Beside the real lens in a toy drone's camera face there is to be a second one for looks only, with no sensor behind it. It is glued to a flat seat and shows through a 4.7 mm hole in a black window 1 mm thick that lies on the same seat; the frame round the window ends 1.2 mm above the seat, and the lens should finish about level with it. The seat has a 1.9 mm hole behind the lens's middle. It should catch the light like coated glass and stand up to fingers and grass.

Nothing looks through this lens, so it needs gloss and depth but no optical accuracy. I mould it in tinted polycarbonate, which is clear, tough and coloured right through.

At 4.6 mm in diameter it drops into the window's hole with 0.05 mm a side. A raised rim, 1.2 mm high and 0.4 mm wide, imitates a lens barrel and comes level with the frame. Inside it the surface steps down to 1.0 mm and rises again to a shallow dome of 1.3 mm, for the curved reflection of a real lens. The dome therefore stands 0.1 mm proud of the frame and may pick up scuffs. It is a single arc of 5 mm radius, which rises 0.3 mm over the 3.4 mm inside the rim. A straight flank with its top rounded to 3 mm radius would rise as far but be curved only in part: its middle would be flat over 0.6 mm, and beyond 2.5 mm across it would be a cone.

The back is flat for the glue. The mould's gate is in its middle, where the mark falls into the 1.9 mm hole in the seat. A pale tint would show the mark, the hole and the glue, so the tint must be dark and pass at most a tenth of the light through 1 mm. No more than a hundredth then comes back from behind, against the 5% that the glossy surface mirrors.

The part in FreeCAD (millimetres):

```python
"""Second lens. A dummy: there is no sensor behind it."""

import math

import FreeCAD as App
import Part
from FreeCAD import Vector

SECOND_D = 4.6


def turned(edges):
    """Revolves a section (r, z) about z."""
    face = Part.Face(Part.Wire(edges))
    return face.revolve(Vector(0, 0, 0), Vector(0, 0, 1), 360)


r = SECOND_D / 2
# The dome is a single arc from inside the rim to the axis
half, height = r - 0.6, 0.3
dome_r = (half ** 2 + height ** 2) / (2 * height)
top = Vector(0, 0, 1 + height)
middle = Vector(half / 2, 0, 1 + height - dome_r + math.sqrt(dome_r ** 2 - (half / 2) ** 2))

points = [
    top,
    Vector(0, 0, 0),
    Vector(r, 0, 0),
    Vector(r, 0, 1.2),
    Vector(r - 0.4, 0, 1.2),
    Vector(half, 0, 1),
]
edges = [Part.LineSegment(a, b).toShape() for a, b in zip(points, points[1:])]
edges.append(Part.Arc(points[-1], middle, top).toShape())

result = turned(edges)
Part.show(result)
```
